A stirrer in a food machine is driven through a gear on the dry side of its wall. Distances run outward from the bearing plate's face.

- The driving gear has 60 teeth, module 1.5, 20 degrees, in acetal. Its axis is 81 mm away, its teeth lie between 4.5 and 12.5 mm, and it turns at 30 rpm. This gear must turn at 37.5 rpm.
- The shaft is 9.97 mm in diameter. A 3 x 24 mm cross pin sits at 5.5 mm and a clip at 12.6 mm. A bearing's flange stands out 1 mm.
- The gear goes on over the shaft's end, after the pin, and comes off with hand tools.
- Torque is up to 4.8 N m.
- It should run quietly without grease, beside a kitchen counter.
- 2,400 a year.

Speed and centre distance give 48 teeth. Moulded acetal runs quietly and dry, and one shot makes teeth, hub and pin seat.

The teeth are 8 mm wide. At 4.8 N m on a 36 mm pitch radius they carry 133 N, or about 28 MPa at the root. That is acceptable as a peak; wear against another acetal gear has to be tested. Each tooth is thinned by 0.18 mm, which allows for shrinkage and warmth.

The hub is 11 mm long, from 1.5 to 12.5 mm, so it clears the bearing and ends 0.1 mm before the clip. Its 10.1 mm bore slides over the shaft. A walled pocket, open toward the plate, drops over the cross pin. Each end of the round pin presses on a flat wall along a 7 mm line, with 282 N at full torque. That is about 130 MPa on a strip 0.3 mm wide, twice what acetal bears before it yields, so the pin beds in. Once the strip is 1 mm wide, the pressure is down to 40 MPa and the dent is 0.09 mm deep. A stirrer can bear that much play, but wear there has to be tested too.

A 3 mm web joins hub and rim and keeps the walls even, so the gear cools round. Its corners at the rim are rounded by 1.5 mm. Those at the hub and along the pocket's sides, inside and out, carry the torque but are drawn sharp. They must be rounded by 1 mm before the mould is made; the round pin leaves room for that. The tooth roots are drawn sharp too, which raises the stress there above the 28 MPa. They must be rounded by 0.4 mm, which still clears the driving gear's tips.

CAD program (FreeCAD, mm):

```python
"""Small agitator gear.

z = 0 is the hub's end toward the bearing plate, 1.5 mm from the plate's face, and z runs outward.
The sizes in X are places along the shaft, counted from the machine's middle; the plate's face lies at 118.
"""

import math
import FreeCAD as App
import Part
from FreeCAD import Vector

WALL = 3
INSIDE_R = WALL / 2
SHAFT_D = 10
GEAR_W = 8
AGITATOR_MODULE = 1.5
LOWER_TEETH = 48
DRIVE_X = 108
DRIVE_T = 10
AGITATOR_GEAR_X, AGITATOR_HUB_L = DRIVE_X + DRIVE_T + 1.5, 11
GEAR_PIN_D, GEAR_PIN_L, GEAR_PIN_X = 3, 24, AGITATOR_GEAR_X + 4


def tan(degrees):
    return math.tan(math.radians(degrees))


def polar(radius, degrees):
    return Vector(radius * math.cos(math.radians(degrees)), radius * math.sin(math.radians(degrees)), 0)


def oblong(u, v, radius, z):
    """A wire round the z axis at height z, with half sizes u and v and rounded corners."""
    corners = [(u - radius, v - radius, 0), (radius - u, v - radius, 90),
               (radius - u, radius - v, 180), (u - radius, radius - v, 270)]
    arcs = [[Vector(x, y, z) + polar(radius, a + turn) for turn in (0, 45, 90)] for x, y, a in corners]
    edges = []
    for arc, following in zip(arcs, arcs[1:] + arcs[:1]):
        edges.append(Part.Arc(*arc).toShape())
        edges.append(Part.LineSegment(arc[2], following[0]).toShape())
    return Part.Wire(edges)


def turned(*points):
    """The (radius, z) profile swept round the z axis."""
    corners = [Vector(r, 0, z) for r, z in points]
    face = Part.Face(Part.makePolygon(corners + corners[:1]))
    return face.revolve(Vector(0, 0, 0), Vector(0, 0, 1), 360)


def gear_outline(module, teeth, backlash):
    """Involute teeth of 20 degrees; the first points along x."""
    pitch = module * teeth / 2
    base, root, tip = pitch * math.cos(math.radians(20)), pitch - 1.25 * module, pitch + module

    def involute(r):
        return math.degrees(math.tan(math.acos(base / r)) - math.acos(base / r))

    def half(r):
        return 90 / teeth - math.degrees(backlash / 2 / pitch) + involute(pitch) - involute(r)

    def spot(r, side, k):
        return polar(r, 360 * k / teeth + side * half(r))

    edges = []
    for k in range(teeth):
        edges += [
            Part.Arc(spot(root, -1, k), spot(pitch, -1, k), spot(tip, -1, k)).toShape(),
            Part.LineSegment(spot(tip, -1, k), spot(tip, 1, k)).toShape(),
            Part.Arc(spot(tip, 1, k), spot(pitch, 1, k), spot(root, 1, k)).toShape(),
            Part.LineSegment(spot(root, 1, k), spot(root, -1, (k + 1) % teeth)).toShape(),
        ]
    return Part.Wire(edges)


def webbed_wheel(module, teeth, z, bore):
    """A moulded gear's web and its ring of teeth, from z upward."""
    rim = module * (teeth / 2 - 1.25) - 2.4
    web = turned((bore, z + 2.5), (rim, z + 2.5), (rim + 0.1, z), (rim + 1, z), (rim + 1, z + GEAR_W),
                 (rim + 0.1, z + GEAR_W), (rim, z + GEAR_W - 2.5), (bore, z + GEAR_W - 2.5))
    inside = [e for e in web.Edges if isinstance(e.Curve, Part.Circle) and abs(e.Curve.Radius - rim) < 1e-4]
    web = web.makeFillet(INSIDE_R, inside)
    ring = Part.Face(gear_outline(module, teeth, 0.12 * module)).extrude(Vector(0, 0, GEAR_W))
    ring.translate(Vector(0, 0, z))
    return web, ring.cut(Part.makeCylinder(rim + 1, GEAR_W, Vector(0, 0, z)))


def hub(d, z0, widest, z1):
    """A hub that narrows both ways from its widest place."""
    return turned((0, z0), (d / 2 - (widest - z0) * tan(0.7), z0), (d / 2, widest),
                  (d / 2 - (z1 - widest) * tan(0.7), z1), (0, z1))


web, ring = webbed_wheel(AGITATOR_MODULE, LOWER_TEETH, AGITATOR_HUB_L - GEAR_W, 7)
pocket, half = GEAR_PIN_X + GEAR_PIN_D / 2 - AGITATOR_GEAR_X, GEAR_PIN_L / 2 + 0.4

# a walled pocket takes the shaft's cross pin
inset = (pocket + 1) * tan(1)
walls = Part.makeLoft([
    oblong(half + 2.7 - inset, 4.7 - inset, 2 - inset, 0),
    oblong(half + 2.7, 4.7, 2, pocket + 1),
], True, True)

side, narrowing = GEAR_PIN_D / 2 + 0.1, pocket * tan(0.6)
slot = Part.makeWedge(-half, 0, -side, -side + narrowing, -half + narrowing,
                      half, pocket, side, side - narrowing, half - narrowing)
slot.rotate(Vector(0, 0, 0), Vector(1, 0, 0), 90)  # the wedge narrows along y; stand it up along z

gear = web.fuse(hub(16.2, 0, AGITATOR_HUB_L - GEAR_W / 2, AGITATOR_HUB_L)).removeSplitter()
gear = gear.fuse(walls).removeSplitter()
gear = gear.cut(slot)
gear = gear.cut(Part.makeCylinder((SHAFT_D + 0.1) / 2, AGITATOR_HUB_L))
gear = gear.cut(Part.makeCone((SHAFT_D + 1) / 2, (SHAFT_D + 1) / 2 - 0.6 * tan(45), 0.6))
gear = gear.fuse(ring).removeSplitter()

result = gear
Part.show(result)
```
